An induction motor's rotor has a cast aluminium ring at each end, which carries the cage's current. Hot and at 12,000 rpm, the ring may creep outward and spoil the balance. The front ring needs a part that holds it in. Distances run forward from the rotor core's front face.

- Ring: 131.1 mm outside diameter, 7 mm long.
- Shaft: ground seat of 66.08 mm, in alloy steel, from the core into the bearing cap.
- The bearing cap, which stands still, begins at 22 mm.
- The stator, with a bore of 140 mm, is passed over the finished rotor.
- The rotor runs some 180 °C above the temperature at which it is assembled.
- Metal must be available here for balancing by drilling.
- Quantity: 3,000 a year.

A ring that may creep needs a rim round it, and the rim needs a true centre. So this is a cup: a 4 mm rim over the aluminium, a 5.5 mm floor, and an 80 mm hub shrunk on the shaft. Ordinary steel would close a magnetic loop round the ring's current, so I use stainless 304. It is turned from hollow bar, with both fits in one chucking.

Stainless outgrows the shaft by about 5e-6 x 66 x 180 = 0.06 mm when hot. The bore is 65.93 mm, which is 0.15 mm tight, to keep a grip; tests on the hot rotor must confirm it. The price is up to 0.15 / 66 x 193,000 = 440 MPa on fitting, above the yield of 304. The hub yields once, and a cup that has been pulled off is scrap.

The rim's bore is 131 mm, 0.1 mm tight on the ring. Its outside is 139 mm, to pass the stator. The cup is 7.5 mm deep, so the rim reaches the core before the floor meets the ring. The floor takes the balancing drillings.

CAD program (build123d, mm):

```python
"""Front retainer."""

from build123d import *

BORE_R = 70
AIR_GAP = 0.45
ROTOR_R = BORE_R - AIR_GAP
RING_R = 65.5
RING_L = 7
RETAINER_CUP, RETAINER_FLOOR, RETAINER_L, RETAINER_HUB_D = RING_L + 0.5, 5.5, 20, 80
COLLAR_D = 66
SEAT_D = 60
SHRINK = 0.08
RETAINER_SHRINK = 0.15  # the shaft's oversize in the retainers, whose stainless steel outgrows the shaft when the rotor is hot
FRONT_RETAINER_BORE, REAR_RETAINER_BORE = (seat + SHRINK - RETAINER_SHRINK for seat in (COLLAR_D, SEAT_D))


def turned(*profile):
    """A solid about Z from the corners (r, z) or (r, z, fillet) of its section."""
    with BuildPart() as part:
        with BuildSketch(Plane.XZ) as section:
            Polygon(*[p[:2] for p in profile], align=None)
            for p in profile:
                if len(p) == 3:
                    fillet(section.vertices().sort_by_distance((p[0], p[1], 0))[0], p[2])
        revolve(axis=Axis.Z)
    return part.part


seat = FRONT_RETAINER_BORE

floor, bore = RETAINER_CUP + RETAINER_FLOOR, seat / 2
with BuildPart() as part:
    add(turned((RING_R, 0.5), (RING_R + 0.5, 0), (ROTOR_R - 0.05, 0), (ROTOR_R - 0.05, floor - 1), (ROTOR_R - 1.05, floor), (RETAINER_HUB_D / 2, floor),
               (RETAINER_HUB_D / 2, RETAINER_L), (bore + 0.5, RETAINER_L), (bore, RETAINER_L - 0.5), (bore, RETAINER_CUP + 0.5),
               (bore + 0.5, RETAINER_CUP), (RING_R, RETAINER_CUP)))

result = part.part
```
